Each tail panel of a small unmanned aircraft hides a servo behind a removable cover. We need the mounting that carries both, bonded to the inside of a 0.4 mm plywood skin.

Datum: the centre of the skin's opening, on the skin's inner face. X runs along the panel, y aft, z into the panel.

- Opening 40.6 × 47.6 mm (x, y). The cover is 40 × 47 mm and lies in it. It is 0.8 mm thick, with screw holes at x = ±16, y = ±18.5.
- Servo case 20 × 23 × 8 mm, its outer face at z = 0.7. Lugs at mid-height on both y ends are 7 wide, 6 long and 1.5 thick, each with a screw hole 14.5 mm from the case's centre.
- The servo arm swings in the plane x = 6, 4 mm beyond the case's end. It is 11 mm long, on a shaft at y = −6, and reaches out through a slot in the cover.
- Free depth 15 mm.
- The skin bows outward along y, by about 0.5 mm over 53 mm; z = 0 is where a flat plate of that length rests on it.
- The plug of the tail foot closes the panel's end from x = 23.
- Servo torque 0.5 N·m about x.
- The servo must come out through the opening. Use 2.2 mm tapping screws, 6.5 mm long.
- 80 a year.

Pockets, posts and a thin flange in one small piece suit printed PA12, which also takes tapping screws directly.

The base is a 45.7 × 53 mm plate, 1.2 mm thick. It overlaps the opening by 2.7 mm on three sides and by 2.4 mm on the fourth, which is the glue land. The plate is flat and the skin is not, so the bond line opens to just over 0.5 mm midway along the two edges that run fore and aft; thickened epoxy fills it. The narrower land is the one beside the tail foot's plug. A full 2.7 mm would bring that edge to x = 23, where it touches the plug with no clearance, so it stops at x = 22.7 and clears the plug by 0.3 mm. The arm's plane puts the case's centre at x = −8, and the well runs on to x = 11 so that the arm swings free.

The servo enters from outside. Its lugs slide up into slots and stop against a ceiling at 5.45 mm, with 5.5 mm of nylon above for the screws. The two lug screws are 29 mm apart, so 0.5 N·m loads each with only 17 N along its axis. The pushrod's force, 0.5 N·m / 11 mm = 45 N, acts 14 mm from the screws' line. It puts 23 N along y and 45 × 14 / 29 = 22 N along x on each, together 32 N across the screw. Over the 5 mm that the screw bites, that is 32 / (2.2 × 5) = 3 MPa, which PA12 carries easily.

Four bosses of 5.5 mm diameter, 6.5 mm tall, take the cover's corners. All six pilot holes are 1.7 mm. The posts end at 11 mm, inside the 15 mm available.

CAD program (CadQuery, mm):

```python
"""Tail servo frame."""

import cadquery as cq


class Servo:
    def __init__(self, x, y, z):
        self.x, self.y, self.z = x, y, z  # case sizes


CORE = {2: 1.6, 2.2: 1.7, 2.9: 2.3, 3: 2.5, 5: 4.2, 8: 6.8}  # tap drills and pilots by screw
TAIL_SERVO = Servo(20, 23, 8)
SERVO_OFFSET = -8
SERVO_LIFT = 0.7
ARM_STAND = 4
LUG = (7, 6, 1.5)
FRAME_FLANGE = 3
FOOT_PLUG_X, FOOT_GAP = 23, 0.3  # where the tail foot's plug begins, and the clearance to it


def corners(x, y):
    return [(x, y), (-x, y), (-x, -y), (x, -y)]


def block(x, y, z):
    """A block between the limits x, y and z."""
    return cq.Workplane("XY", origin=(x[0], y[0], z[0])).box(
        x[1] - x[0], y[1] - y[0], z[1] - z[0], centered=False
    )


def arm_plane(servo):
    return SERVO_OFFSET + servo.x / 2 + ARM_STAND


def cover_screws(servo):
    return corners(servo.x / 2 + 6, servo.y / 2 + 7)


def lug_screws(servo):
    return [(SERVO_OFFSET, side * (servo.y + LUG[1]) / 2) for side in (1, -1)]


def cover_size(servo, more=0):
    return servo.x + 20 + 2 * more, servo.y + 24 + 2 * more


servo = TAIL_SERVO

half_y, lug_top = servo.y / 2 + 0.3, SERVO_LIFT + (servo.z + LUG[2]) / 2
post_y = (servo.y + LUG[1]) / 2 + 5  # outer face of the lug posts

# The servo's window parts the lug block into two posts
window = block((SERVO_OFFSET - servo.x / 2 - 0.3, arm_plane(servo) + 5), (-half_y, half_y), (0, 20))
lugs = block(
    (SERVO_OFFSET - LUG[0] / 2 - 0.2, SERVO_OFFSET + LUG[0] / 2 + 0.2),
    (-half_y - LUG[1], half_y + LUG[1]),
    (0, lug_top),
)

result = (
    cq.Workplane("XY")
    .rect(*cover_size(servo, FRAME_FLANGE))
    .extrude(1.2)
    .edges("|Z")
    .fillet(6)
    .cut(block((FOOT_PLUG_X - FOOT_GAP, FOOT_PLUG_X + 5), (-30, 30), (0, 20)))
    .pushPoints(cover_screws(servo))
    .circle(5.5 / 2)
    .extrude(6.5)
    .union(block((SERVO_OFFSET - 5.5, SERVO_OFFSET + 5.5), (-post_y, post_y), (0, lug_top + 5.5)))
    .cut(window)
    .cut(lugs)
    .pushPoints(cover_screws(servo) + lug_screws(servo))
    .circle(CORE[2.2] / 2)
    .cutBlind(20)
)
```
